The control housing of a powder coating machine has an opening 160 mm wide and 236 mm high in its rear, and this lid must close it to IP54. Positions are from the opening's centre, seen from outside. The flat around it is 200 mm wide and 271 mm high, with six M4 threads 88 mm to either side, at mid-height and 110 mm above and below. A foam gasket, 3 mm thick when free, goes between and is squeezed to 2 mm.

The lid carries an emergency stop button and an isolator, both for standard 22 mm holes, with faces 40 and 48 mm across. It also carries a filter fan with a 109 mm square frame that snaps into a 92 mm square cut-out, and an M5 earth stud. The button gets struck by hand. The yearly need is 120.

The lid must stay flat on its gasket while someone hits the stop button. I laser-cut it from 1.5 mm DC01 steel, flat and without folds. Steel also gives the earth stud a sound connection.

At 194 x 262 mm it stays inside the housing's flat face and laps the opening by 17 mm at the sides and 13 mm above and below, which is the gasket's bearing width. Three screws a side, 110 mm apart, press the foam well along the sides; their holes are 4.5 mm. These six alone leave the top and bottom edges 176 mm from screw to screw. Foam that presses back with about 0.05 N/mm² over 13 mm puts 0.65 N/mm on such an edge and bows the flat sheet out by about 0.7 mm, which leaves 0.3 mm of the 1 mm squeeze, too little to count on for IP54. So the lid has two more 4.5 mm holes, at mid-width and 125 mm above and below the centre. With screws there the bow falls to about 0.2 mm, which leaves 0.8 mm of squeeze. The housing has only six threads, so I ask its designer for two more M4 threads at these places, and the gasket's designer for two more 4.5 mm holes.

The fan is 62 mm below the centre, because its frame takes over half the width. Button and isolator share a row 70 mm above the centre, 65 mm apart, so that a hand striking one does not catch the other. Their holes are 22.3 mm. The earth stud's 5.5 mm hole lies between that row and the fan, 40 mm to one side.

The part in FreeCAD (millimetres):

```python
"""Housing lid."""

import FreeCAD as App
import Part
from FreeCAD import Vector

SIDES = (1, -1)
CLEAR = {3: 3.4, 4: 4.5, 5: 5.5, 6: 6.6, 8: 9, 10: 11}  # clearance holes
BODY_T = 1.5
LID_W = 194
LID_H = 262
LID_HOLES = [(s * 88, z) for s in SIDES for z in (-110, 0, 110)] + [(0, s * 125) for s in SIDES]  # the last two keep the top and bottom edges from bowing
STOP_AT, ISOLATOR_AT, LID_BOND_AT, BUTTON_HOLE = (-25, 70), (40, 70), (40, 0), 22.3
FILTER_HOLE = 92
FAN_AT = (0, -62)


def pad(w, h, r, at=(0, 0)):
    """A plate of the lid's thickness, centred on a point, with rounded corners."""
    box = Part.makeBox(w, h, BODY_T, Vector(at[0] - w / 2, at[1] - h / 2, 0))
    corners = [e for e in box.Edges if e.BoundBox.ZLength > BODY_T / 2]
    return box.makeFillet(r, corners)


def holes(d, at):
    return [Part.makeCylinder(d / 2, BODY_T + 2, Vector(x, y, -1)) for x, y in at]


lid = pad(LID_W, LID_H, 6)
cuts = holes(CLEAR[4], LID_HOLES)
cuts += holes(BUTTON_HOLE, [STOP_AT, ISOLATOR_AT])  # IEC 60947-5-1, 22 mm
cuts += holes(CLEAR[5], [LID_BOND_AT])
cuts.append(pad(FILTER_HOLE, FILTER_HOLE, 1, FAN_AT))

result = lid.cut(cuts)
Part.show(result)
```
